Design the worm wheel for the knuckles and spread joints of a prosthetic hand. Its hardened steel worm has one start, module 0.5, a pressure angle of 25 degrees, a pitch diameter of 5.25 mm and a tip diameter of 6.25 mm, and runs 8.75 mm from the wheel's axis; the reduction is 24 to 1. The wheel sits on a ground steel hub of nominally 7 mm, chosen 0.015 to 0.025 mm oversize so that it slips under a knock, at up to 3.6 N m. It turns in a slot 3.4 mm wide. The motor gives 0.84 N m lasting and 2.6 N m for seconds. The joint is greased, and should have little play. Each hand holds eight, so 800 are needed a year.

At the motor's peak the teeth carry 2.61 N m / 6 mm = 435 N on a face of only 3.3 mm. A knock loads them more, as the worm locks itself: 3.6 N m / 6 mm = 600 N before the hub slips. A plain helical wheel would touch the worm at a point. These teeth are throated: they wrap round the worm and touch it along lines across the whole face. A hob of the worm's size, fed in radially, cuts them.

Hard-drawn phosphor bronze runs well against the steel worm, and against the steel hub when that slips. The bore is a plain reamed 7 mm, as the hub's size sets the grip. From it to the tooth roots remain 2 mm.

Unshifted, 24 teeth would mesh at 8.625 mm; a shift of 0.25 fills the distance to 8.75 and thickens the roots. The rim is 13.25 mm across, and the backlash is 0.04 mm.

The roots are 1.2 mm thick. Where one tooth bears the knock alone, the force acts some 0.6 mm above its root, and bends it with 600 N x 0.6 mm / (3.3 mm x (1.2 mm)² / 6) = 455 MPa. Hard-drawn bar yields at about 400 to 500 MPa, so the softer bar would yield, and there is no reserve: the bar must be bought with a certified yield strength of at least 460 MPa, no hub may slip above 3.6 N m, and a first wheel must be slipped at that torque and its teeth looked at before the series is cut.

The model, in CadQuery:

```python
"""Knuckle wheel. At the root of each finger and of the thumb, and under each finger that spreads."""

import math
import cadquery as cq

MODULE, PRESSURE_ANGLE, SHIFT, BACKLASH = 0.5, 25, 0.25, 0.04  # the shift thickens the roots of the wheels' teeth
LEAD = math.pi * MODULE
WORM_D = 5.25
THREAD_SLOPE = math.tan(math.radians(PRESSURE_ANGLE))
HORN = MODULE / 4  # by which a wheel's rim rises on both sides of its throat
FINGER_TEETH, ROOT_TEETH, SWING_TEETH = 16, 24, 36
CENTRES = {z: (z * MODULE + WORM_D) / 2 + SHIFT * MODULE for z in (FINGER_TEETH, ROOT_TEETH, SWING_TEETH)}
SLIP_D = 7
WHEEL_FACE = 3.3


def thread_half(r):
    """Half the width of the worm's thread at this radius."""
    return LEAD / 4 - (r - WORM_D / 2) * THREAD_SLOPE


def tooth_gap(teeth, z):
    """The gap that the worm's thread rolls out on +X, in the section of its wheel at this z. Heights h count from the worm's axis toward the wheel's."""
    centres, pitch, rise = CENTRES[teeth], teeth * MODULE / 2, LEAD / math.tau
    floor, mouth = math.sqrt((WORM_D / 2 + 1.25 * MODULE) ** 2 - z ** 2), centres - pitch - MODULE - HORN
    across = lambda side, h: side * (thread_half(math.hypot(h, z)) + BACKLASH / 2) + rise * math.atan2(z, h)
    lean = lambda side, h: (side * THREAD_SLOPE * h + rise * z / math.hypot(h, z)) / math.hypot(h, z)

    def touch(side, h):
        """The thread touches the flank where its normal passes the pitch point."""
        x, y = centres - h, (h + pitch - centres) / lean(side, h)
        turn = (across(side, h) - y) / pitch
        return x * math.cos(turn) - y * math.sin(turn), x * math.sin(turn) + y * math.cos(turn)

    left, right = ([(centres - floor, across(side, floor)), *(touch(side, floor + (mouth - floor) * k / 4) for k in range(1, 5))] for side in (-1, 1))
    return (
        cq.Workplane("XY", origin=(0, 0, z))
        .spline(left)
        .lineTo(1.1 * left[-1][0], 1.1 * left[-1][1])
        .lineTo(1.1 * right[-1][0], 1.1 * right[-1][1])
        .lineTo(*right[-1])
        .spline(right[-2::-1], includeCurrent=True)
        .close()
        .val()
    )


def wheel_rim(teeth):
    """A throated rim: its teeth wrap round the worm, and touch it along lines across the whole face. One of them lies on +X."""
    throat, half = (teeth + 2) * MODULE / 2, WHEEL_FACE / 2
    gap = cq.Solid.makeLoft([tooth_gap(teeth, (half + 0.1) * k / 3) for k in range(-3, 4)])
    gaps = [gap.rotate((0, 0, 0), (0, 0, 1), (k + 0.5) * 360 / teeth) for k in range(teeth)]
    return (
        cq.Workplane("XY")
        .cylinder(WHEEL_FACE, throat + HORN)
        .cut(cq.Workplane(obj=cq.Solid.makeTorus(CENTRES[teeth], CENTRES[teeth] - throat)))
        .cut(cq.Workplane("XY").newObject(gaps))
    )


wheel = wheel_rim(ROOT_TEETH).faces(">Z").workplane(origin=(0, 0, 0)).hole(SLIP_D)

result = wheel
```
